Please design the housing of a screw-in load-holding valve, 10,000 a year. Positions run from the valve's nose.

- Cavity: M20 x 1.5 thread ahead of a ledge at 34.9; seal bores 20.8 ahead of the ledge and 21.8 behind it; pilot port at 41. Seals are 1.8 mm O-rings with 1.5 mm backup rings. Tightened to 45 Nm by spanner.
- Sleeve: 14.25 diameter, entering at 17.7, rear end at 39.5, with 0.2 end float. It has a pilot gallery from 25.9 to 34.4 and an O-ring on each side. A 0.8 mm wire, wound in from outside at 19.6, holds it.
- Behind it: a spring of 12.5 outside diameter, and a 12.8 nut with two keys, 2.3 wide and 13.8 across, which must slide but not turn.
- Adjusting screw: 10.42 neck; its thrust washer bears at 71.5 and its locknut at 77.5.

Inside pressure reaches 280 bar. The valve works outdoors.

Thread pull and pressure ask for strong steel, and the spanner for a hexagon. I turn the body from 22 mm hexagon bar in 42CrMo4, bought hardened and tempered, and zinc plate it.

The thread runs straight into the middle seal groove, which serves as its relief. Between that groove's 18 mm floor and a 15 mm undercut inside, the wall is 1.5 mm. At 45 Nm the pull is about 11 kN over 78 mm², or 145 MPa.

Pilot oil enters at a waist and runs through a 1 mm hole, slanted 35° to the axis, into that undercut. The undercut keeps the sleeve's O-ring off the hole's edge, and its 20° flanks let the ring ride past.

The bores step down from the mouth: 14.3, 13.0 and 10.5 mm. Two 2.5 mm keyways are broached into a 14.4 mm chip room. A cut across the skirt opens the wire's groove without reaching the bore.

CAD program (CadQuery, mm):

```python
"""Body."""

from math import cos, radians, sin

import cadquery as cq

FLOAT = 0.05
GLAND_W = 3.7
MOUNT_D = 20.0
SHOULDER_AT = 34.9
SHOULDER_EDGE = 0.1
LAND_D = 21.75
SKIRT_D, SKIRT_AT, SKIRT_END_AT, SKIRT_CHAMFER = 17.4, 17.7, 21.7, 0.4
MID_GLAND_D, MID_GLAND_AT, MID_BORE = 18.0, 29.9, 20.8  # the thread's square end and the cavity's first thread carry the backup ring
STEP_D = MID_BORE - FLOAT
WAIST_D, WAIST_AT, WAIST_END_AT, FLANK = 17.7, 37.5, 43.9, 1.2
TOP_GLAND_D, TOP_GLAND_AT = 19.0, 46.4
HEX_AF = 22.0
HEX_D, HEX_AT, HEX_END_AT, HEX_CONE, HEX_CHAMFER = 25.0, 55.0, 64.6, 1.6, 1.0
HOUSING_D, TOP_AT, TOP_CHAMFER = 18.9, 77.5, 1.0
BEAD_AT, BEAD_D, BEAD_DEPTH = 74.9, 1.0, 0.4  # round groove near the top
MOUTH_BORE, MOUTH_LEAD = 14.3, 0.4  # the lead-in opens wider than the sleeve's O-rings
SPRING_BORE, NECK_BORE, WALL_AT = 13.0, 10.5, 71.5
NECK_LEAD, NECK_LEAD_L = 0.4, 1.1  # opens wider than the screw's O-ring
CHIP_D, CHIP_W, KEYWAY_SPAN, KEYWAY_W = 14.4, 3.0, 14.0, 2.5  # the nut's guide and its chip room
CHIP_AT = WALL_AT - CHIP_W
PILOT_D, PILOT_ANGLE, PILOT_R, PILOT_AT = 1.0, 35, 9.7, 37.0
UNDERCUT_D, UNDERCUT_AT, UNDERCUT_W = 15.0, 32.6, 2.1  # keeps the sleeve's seal off the pilot hole
RAMP = 2.8  # length for each mm of depth: the 20 degree flanks that the sleeve's seals ride up
WIRE_D = 0.8
WIRE_AT = 19.6
WIRE_GROOVE_W = 1.0
WIRE_ROOM, END_FLOAT = 0.9, 0.2  # depth of both grooves together, and the sleeve's end play
WINDOW_AT = WIRE_AT - WIRE_D / 2
WINDOW_FLOOR = 7.2  # a saw cut opens the wire's groove and stays clear of the bore
SLEEVE_L = 39.5
BODY_GLANDS = [(MID_GLAND_D, MID_GLAND_AT, GLAND_W), (TOP_GLAND_D, TOP_GLAND_AT, GLAND_W)]
BODY_RECESSES = [(MOUTH_BORE + WIRE_ROOM, WINDOW_AT, WIRE_GROOVE_W), (UNDERCUT_D, UNDERCUT_AT, UNDERCUT_W)]
CHIP_ROOM = (CHIP_D, CHIP_AT, CHIP_W)
MOUNT_AT = SKIRT_END_AT + (MOUNT_D - SKIRT_D) / 2
BODY_FRONT = [(SKIRT_D - 2 * SKIRT_CHAMFER, SKIRT_AT), (SKIRT_D, SKIRT_AT + SKIRT_CHAMFER), (SKIRT_D, SKIRT_END_AT), (MOUNT_D, MOUNT_AT),
              (MOUNT_D, MID_GLAND_AT + GLAND_W), (STEP_D, MID_GLAND_AT + GLAND_W), (STEP_D, SHOULDER_AT),
              (LAND_D - 2 * SHOULDER_EDGE, SHOULDER_AT), (LAND_D, SHOULDER_AT + SHOULDER_EDGE), (LAND_D, HEX_AT - HEX_CONE), (HEX_D, HEX_AT)]
BODY_REAR = [(HEX_D, HEX_END_AT), (LAND_D, HEX_END_AT + HEX_CHAMFER), (HOUSING_D, HEX_END_AT + HEX_CHAMFER),
             (HOUSING_D, TOP_AT - TOP_CHAMFER), (HOUSING_D - 2 * TOP_CHAMFER, TOP_AT)]
WAIST = [(LAND_D, WAIST_AT - FLANK), (WAIST_D, WAIST_AT), (WAIST_D, WAIST_END_AT), (LAND_D, WAIST_END_AT + FLANK)]
RAMPS = [[(MOUTH_BORE, z + way * RAMP * (d - MOUTH_BORE) / 2), (d, z), (MOUTH_BORE, z)] for d, z, way in
         ((MOUTH_BORE + WIRE_ROOM, WINDOW_AT + WIRE_GROOVE_W, 1), (UNDERCUT_D, UNDERCUT_AT, -1), (UNDERCUT_D, UNDERCUT_AT + UNDERCUT_W, 1))]
MOUTH = [(MOUTH_BORE + 2 * MOUTH_LEAD, SKIRT_AT), (MOUTH_BORE, SKIRT_AT + 3 * MOUTH_LEAD),
         (MOUTH_BORE, SLEEVE_L + END_FLOAT), (SPRING_BORE, SLEEVE_L + END_FLOAT)]
NECK_HOLE = [(NECK_BORE + 2 * NECK_LEAD, WALL_AT), (NECK_BORE, WALL_AT + NECK_LEAD_L), (NECK_BORE, TOP_AT)]
PILOT_START, PILOT_WAY = (0, PILOT_R, PILOT_AT), (0, -sin(radians(PILOT_ANGLE)), -cos(radians(PILOT_ANGLE)))
PILOT_L = (PILOT_R - MOUTH_BORE / 2 + PILOT_D) / sin(radians(PILOT_ANGLE))


def section(points):
    """The half section through a list of (diameter, z), turned about the axis."""
    return (
        cq.Workplane("XZ")
        .polyline([(d / 2, z) for d, z in points])
        .close()
        .revolve(360, (0, 0, 0), (0, 1, 0))
    )


def solid_section(points):
    """The same, closed along the axis."""
    return section([(0, points[0][1]), *points, (0, points[-1][1])])


def groove(floor_d, z, width, open_d=HEX_D):
    return section([(floor_d, z), (open_d, z), (open_d, z + width), (floor_d, z + width)])


hexagon = cq.Workplane("XY").polygon(6, HEX_AF / cos(radians(30))).extrude(TOP_AT)
body = solid_section(BODY_FRONT + BODY_REAR).intersect(hexagon)
for tool in [section(WAIST), *[groove(*g) for g in BODY_GLANDS]]:
    body = body.cut(tool)

bead = (
    cq.Workplane("XZ")
    .moveTo(HOUSING_D / 2 - BEAD_DEPTH + BEAD_D / 2, BEAD_AT)
    .circle(BEAD_D / 2)
    .revolve(360, (0, 0, 0), (0, 1, 0))
)
body = body.cut(bead)

body = body.cut(solid_section([*MOUTH, (SPRING_BORE, WALL_AT), *NECK_HOLE]))
for tool in [groove(*g, 0) for g in [*BODY_RECESSES, CHIP_ROOM]] + [section(ramp) for ramp in RAMPS]:
    body = body.cut(tool)

keyway = (
    cq.Workplane("XY", origin=(0, 0, SLEEVE_L))
    .rect(KEYWAY_SPAN, KEYWAY_W)
    .extrude(WALL_AT - SLEEVE_L)
)
pilot = (
    cq.Workplane(cq.Plane(origin=PILOT_START, xDir=(1, 0, 0), normal=PILOT_WAY))
    .circle(PILOT_D / 2)
    .extrude(PILOT_L, both=True)
)
window = (
    cq.Workplane("XY", origin=(0, WINDOW_FLOOR, WINDOW_AT))
    .box(SKIRT_D, SKIRT_D, WIRE_GROOVE_W, centered=(True, False, False))
)

result = body.cut(keyway).cut(pilot).cut(window)
```
